A driverless truck's electronics box hangs on a cross plate of the mast. This is the box's rear wall, which carries all of it: about 35 kg, centred some 200 mm in front. x is from the centreline, z from the lower pair of fixing screws. The cross plate has M8 threads at (±300, 0) and (±285, 185). On its face stand M12 bolt heads, 18 mm across flats and 7.5 high, at x ±145 and ±173, z 40; a switch's 17 mm nut at (0, -50); and a 22 mm grommet with a cable at (-160, 80). The box's sheet sides and top fit round this wall: inside they are 680 mm wide, from z -92 to 258, with the upper corners cut off by 52 mm at 45°. Indoors, vibration, dust. 120 a year.

The wall has to lie flat on the cross plate, so whatever stands on that plate must pass through it. That makes it a flat part with openings, laser cut from DC01 and then welded into the box.

35 kg at 200 mm gives 69 N m. Over the 185 mm between the screw rows, each upper M8 screw pulls with about 190 N. A 3 mm sheet takes that and leaves enough metal for welding posts and bosses to it.

The outline is 680 x 350 mm with both upper corners cut, and fits inside the folded sides. Each pair of bolt heads shares one slot, 56 x 28 mm with rounded ends, which clears their corners by about 3.5 mm. The switch's nut and the cable's grommet get 26 mm holes. The four fixing holes are 9 mm, so the box can be shifted a little as it is hung.

CAD program (build123d, mm):

```python
"""Box back. Heights are the truck's: the lower fixing screws, the brief's z = 0, lie at z = 1640 here. The face on the cross plate is y = 0, and the box stands toward -y."""

import math
from build123d import *

LIMIT_SWITCH = (0, 1590)
MAST_CABLE = (-160, 1720)
CHAIN_X = 200
ANCHOR_Z = 1660
ANCHOR_BLOCK = 40
ANCHOR_BOLT_DXS = (27, 55)
BOX_T = 2
HOOD_X, HOOD_Z0, HOOD_Z1, HOOD_CHAMFER = 345, 1545, 1902, 54
BACK_T, BOX_GAP, BOX_SCREWS = 3, 1, [(-300, 1640), (300, 1640), (-285, 1825), (285, 1825)]
FRONT = Plane.XZ
CUT = Mode.SUBTRACT


def outline(*corners):
    """A closed outline through corners (u, v), or (u, v, radius) where it is rounded."""
    points, turns = [Vector(c[:2]) for c in corners], []
    for k, (point, corner) in enumerate(zip(points, corners)):
        back, on = (points[k - 1] - point).normalized(), (points[(k + 1) % len(points)] - point).normalized()
        r, half = corner[2] if len(corner) > 2 else 0, math.radians(back.get_angle(on)) / 2
        turns.append((point + back * r / math.tan(half), point + (back + on).normalized() * (r / math.sin(half) - r), point + on * r / math.tan(half)) if r else (point,))
    with BuildSketch() as sketch:
        with BuildLine():
            for k, turn in enumerate(turns):
                if (turn[0] - turns[k - 1][-1]).length > 1e-6:
                    Line(turns[k - 1][-1], turn[0])
                if len(turn) > 1:
                    ThreePointArc(*turn)
        make_face()
    return sketch.sketch


def both(*half):
    """Corners or spots of the right half, then those of the left half on the way back."""
    return [*half, *[(-c[0], *c[1:]) for c in half[::-1] if c[0]]]


def rect(u0, u1, v0, v1, r=0):
    return outline((u0, v0, r), (u1, v0, r), (u1, v1, r), (u0, v1, r))


def pad(plane, sketch, start, end, mode=Mode.ADD):
    """Extrudes a sketch from start to end along the plane's normal."""
    extrude(plane.offset(min(start, end)) * sketch, abs(end - start), dir=plane.z_dir, mode=mode)


def boss(plane, d, start, end, *spots, mode=Mode.ADD):
    """Round bosses from start to end along the plane's normal, at the spots or at its origin."""
    with Locations(*[plane.location * Pos(u, v, (start + end) / 2) for u, v in spots or [(0, 0)]]):
        Cylinder(d / 2, abs(end - start), mode=mode)


def drill(plane, d, *spots, span=(-2500, 2500)):
    """Holes along the plane's normal: right through, or over the span."""
    boss(plane, d, *span, *spots, mode=CUT)


CLEAR = {3: 3.4, 4: 4.5, 5: 5.5, 6: 6.6, 8: 9, 10: 11, 12: 13.5, 16: 17.5}  # ISO 273, medium


def box_corners(inset=0, gap=0):
    """The right half of the box's front view, from the floor up; the gap comes off every side but the top."""
    x, z, cut = HOOD_X - inset - gap, HOOD_Z1 - inset, HOOD_CHAMFER - 2 * inset - gap + math.sqrt(2) * (inset + gap)
    return [(x, HOOD_Z0 + inset + gap), (x, z - cut), (x - cut, z)]


(x, z0), side, top = box_corners(2 * BOX_T, BOX_GAP)
with BuildPart() as back:
    pad(FRONT, outline(*both((x, z0 - BOX_T), (*side, BOX_T), (*top, BOX_T))), 0, BACK_T)
    drill(FRONT, CLEAR[8], *BOX_SCREWS)
    for x, z in both((CHAIN_X - sum(ANCHOR_BOLT_DXS) / 2, ANCHOR_Z + ANCHOR_BLOCK / 2)):
        pad(FRONT, rect(x - 28, x + 28, z - 14, z + 14, 13), 0, BACK_T, CUT)
    drill(FRONT, 26, LIMIT_SWITCH, MAST_CABLE)

result = back.part
```
